Full wire cages of wine bottles roll into a machine on two chains. Each chain needs a beam under it; this is that beam.

- It bridges two floor sills that are 1,600 mm apart between centres and 80 mm wide, and stands on their tops, 140 mm above the floor.
- An 8 mm square rib, on which the chain's rollers run, is welded along its top, 240 mm above the floor.
- The chain comes back through the inside of the beam, its middle 167 mm above the floor. It is 18 mm wide and 14 mm high.
- Feet, bearing plates and a 55 mm high skid guide are welded to its sides.
- A full cage weighs 1,100 kg and rests equally on two beams, over a length of 1,142 mm. It may stop anywhere.
- The floor is hosed down. 40 a year.

The two levels leave exactly 100 mm of height, and I need flat sides to weld to and a way through for the returning chain. A 50 x 100 x 3 mm hollow section, set on edge, gives all three; its ends stay open for the chain. It is S235, sawn to 1,700 mm so that it covers the full width of both sills, and painted after welding.

The worst place for the cage is mid-span. Half of it is 5.4 kN, spread over 1,142 mm, which makes 5,400 x (1,600 / 4 - 1,142 / 8) = 1.39 million N mm. The section modulus is about 20,000 mm³ at the drain hole, so the stress is 70 MPa. The same tube laid flat would be weaker and would miss the height.

Hose water will find its way in, so a 6.6 mm hole in the middle of the underside lets it out.

CAD program (CadQuery, mm):

```python
"""Cage track. It lies along z about its middle; y is up in the machine, so the face called FRONT is the underside."""

import cadquery as cq

CLEAR = {4: 4.5, 5: 5.5, 6: 6.6, 8: 9, 10: 11, 12: 13.5}  # ISO 273
TRACK = (50, 100, 3)
TRACK_L = 1700


def box_tube(section, length):
    """EN 10219 hollow section along z, about its middle."""
    w, h, wall = section
    bore = cq.Workplane("XY").box(w - 2 * wall, h - 2 * wall, length).edges("|Z").fillet(wall)
    return cq.Workplane("XY").box(w, h, length).edges("|Z").fillet(2 * wall).cut(bore)


def vent(section):
    """Hole through the FRONT wall of a hollow section, at the middle of its length."""
    w, h, wall = section
    return cq.Workplane("XZ", origin=(0, -h / 2, 0)).circle(CLEAR[6] / 2).extrude(-wall)


section = TRACK
length = TRACK_L

tube = box_tube(section, length).cut(vent(section))

result = tube
```
